This shaft carries a motor's flywheel and drives a crank gear. Heights are in mm from the lower face of the lower bearing.
- Lower bearing 688, 8 x 16 x 5: 0 to 5. It floats on a spring, so the shaft must bear on its inner ring only.
- Upper bearing 608, 8 x 22 x 7: 43 to 50.
- Crank gear: 100 teeth, module 1, 20° pressure angle, 8 wide, from 11 to 19; axis 60 mm away.
- Flywheel hub: bore 12, from 20 to 41, pressed on from above, with a key 4 x 4 x 12 from 24.5 to 36.5.
- A cover with a 23 mm hole must pass over the teeth from below.

It turns at 2,100 rpm with 0.68 N m. Reversals of the driven load can put 460 N on the teeth, seven times a second, for 10,000 hours. Quantity: 400 a year.

A 60 mm centre distance and a 100-tooth wheel leave 20 teeth for the pinion. At 22 mm over the tips it still passes the cover's hole.

The teeth are cut into the shaft itself. At 460 N their bending stress is 460 / (8 x 0.32) = 180 MPa, repeated over a long life, so I choose 16MnCr5, turned, hobbed and case-hardened. The pinion is 10 wide and stands 1 mm past the wheel on each side.

Its upper face is the stop for the flywheel's hub. The hub seat is 12.03 mm, a 0.03 press, with a keyway in it, and its far end is the upper bearing's shoulder. Below the pinion a 10 mm neck touches only the small bearing's inner ring.

Both journals and the hub seat are ground in one holding. Each has a run-out 1 mm wide and 0.2 deep at its shoulder for the wheel.

CAD program (build123d, mm):

```python
"""Pinion shaft. The lower bearing's lower face is at z = 7, so each z here is the brief's height plus 7."""

import math
from build123d import *

def polar(radius, angle, centre=(0, 0)):
    return (centre[0] + radius * math.cos(math.radians(angle)), centre[1] + radius * math.sin(math.radians(angle)))


LEAD_IN = 0.5
MOTOR_BEARING = (8, 22, 7)
PINION_BEARING = (8, 16, 5)  # small enough for the crank gear's teeth to pass it
SEAT_FIT = 0.008
PRESS_FIT = 0.03
RELIEF_W, RELIEF_DEPTH = 1, 0.2  # at ground shoulders
MODULE = 1
PINION_TEETH = 20
BACKLASH = 0.05
PRESSURE_ANGLE = 20
HUB_BORE = 12
KEY_W = 4
KEY_L = 12
KEY_X = 3.5
KEY_Z = 37.5
PINION_Z, PINION_T, PINION_NECK_D = 17, 10, 10
LOW_BEARING_Z = 7
HIGH_BEARING_Z = 50
PINION_TOP = PINION_Z + PINION_T
HUB_SEAT_D = HUB_BORE + PRESS_FIT
ON_BASE = (Align.CENTER, Align.CENTER, Align.MIN)


def cylinder(d, z0, z1, at=((0, 0),), on=Plane.XY, mode=Mode.ADD):
    """Round bosses between two heights over a plane."""
    with Locations(on.offset(min(z0, z1))), Locations(*at):
        Cylinder(d / 2, abs(z1 - z0), align=ON_BASE, mode=mode)


def groove(root_d, z0, z1, at=(0, 0), reach=2.5):
    """A turned groove in a shaft."""
    with BuildSketch(Plane.XZ.offset(-at[1])) as section:
        with Locations((at[0] + root_d / 2, min(z0, z1))):
            Rectangle(reach, abs(z1 - z0), align=Align.MIN)
    revolve(section.sketch, Axis((*at, 0), (0, 0, 1)), mode=Mode.SUBTRACT)


def relief(d, shoulder, way, at=(0, 0)):
    """The run-out for the grinding wheel beside a shoulder."""
    groove(d - 2 * RELIEF_DEPTH, shoulder, shoulder + way * RELIEF_W, at)


def rims(builder, d, height, axis=Axis.Z):
    """The round edges of that diameter at that height."""
    found = builder.edges().filter_by(GeomType.CIRCLE).filter_by(lambda edge: abs(2 * edge.radius - d) < 1e-3)
    return found.filter_by_position(axis, height - 1e-3, height + 1e-3)


def at_height(z, sketch):
    return Plane.XY.offset(z) * sketch


def gear_outline(teeth):
    """Involute spur teeth, the first on the x axis."""
    pitch_r = MODULE * teeth / 2
    base_r, root_r, tip_r = pitch_r * math.cos(math.radians(PRESSURE_ANGLE)), pitch_r - 1.25 * MODULE, pitch_r + MODULE
    def involute(radius):
        angle = math.acos(min(base_r / radius, 1))
        return math.tan(angle) - angle
    def half_tooth(radius):
        return math.degrees((math.pi * MODULE / 2 - BACKLASH) / (2 * pitch_r) + involute(pitch_r) - involute(radius))
    foot_r = max(base_r, root_r)
    with BuildSketch() as outline:
        with BuildLine(mode=Mode.PRIVATE) as tooth:
            for side in (-1, 1):
                ThreePointArc(*(polar(r, side * half_tooth(r)) for r in (foot_r, (foot_r + tip_r) / 2, tip_r)))
                if foot_r > root_r:
                    Line(*(polar(r, side * half_tooth(r)) for r in (root_r, foot_r)))
            CenterArc((0, 0), tip_r, -half_tooth(tip_r), 2 * half_tooth(tip_r))
            CenterArc((0, 0), root_r, half_tooth(root_r), 360 / teeth - 2 * half_tooth(root_r))
        make_face([edge.rotate(Axis.Z, 360 * k / teeth) for k in range(teeth) for edge in tooth.edges()])
    return outline.sketch


journal_d = MOTOR_BEARING[0] + SEAT_FIT
low_shoulder, top = LOW_BEARING_Z + PINION_BEARING[2], HIGH_BEARING_Z + MOTOR_BEARING[2]
with BuildPart() as shaft:
    cylinder(journal_d, LOW_BEARING_Z, top)  # k6 seats for a 688 below and a 608 above
    cylinder(PINION_NECK_D, low_shoulder, PINION_Z)  # bears on the 688's inner ring only
    extrude(at_height(PINION_Z, gear_outline(PINION_TEETH)), PINION_T)
    cylinder(HUB_SEAT_D, PINION_TOP, HIGH_BEARING_Z)
    chamfer(rims(shaft, journal_d, LOW_BEARING_Z) + rims(shaft, journal_d, top) + rims(shaft, HUB_SEAT_D, HIGH_BEARING_Z), LEAD_IN)
    relief(PINION_BEARING[0], low_shoulder, -1)
    relief(MOTOR_BEARING[0], HIGH_BEARING_Z, 1)
    relief(HUB_BORE, PINION_TOP, 1)
    # Keyway, DIN 6885
    with BuildSketch(Plane.YZ.offset(KEY_X)):
        with Locations((0, KEY_Z)):
            SlotOverall(KEY_L, KEY_W, rotation=90)
    extrude(amount=KEY_W, mode=Mode.SUBTRACT)

result = shaft.part
```
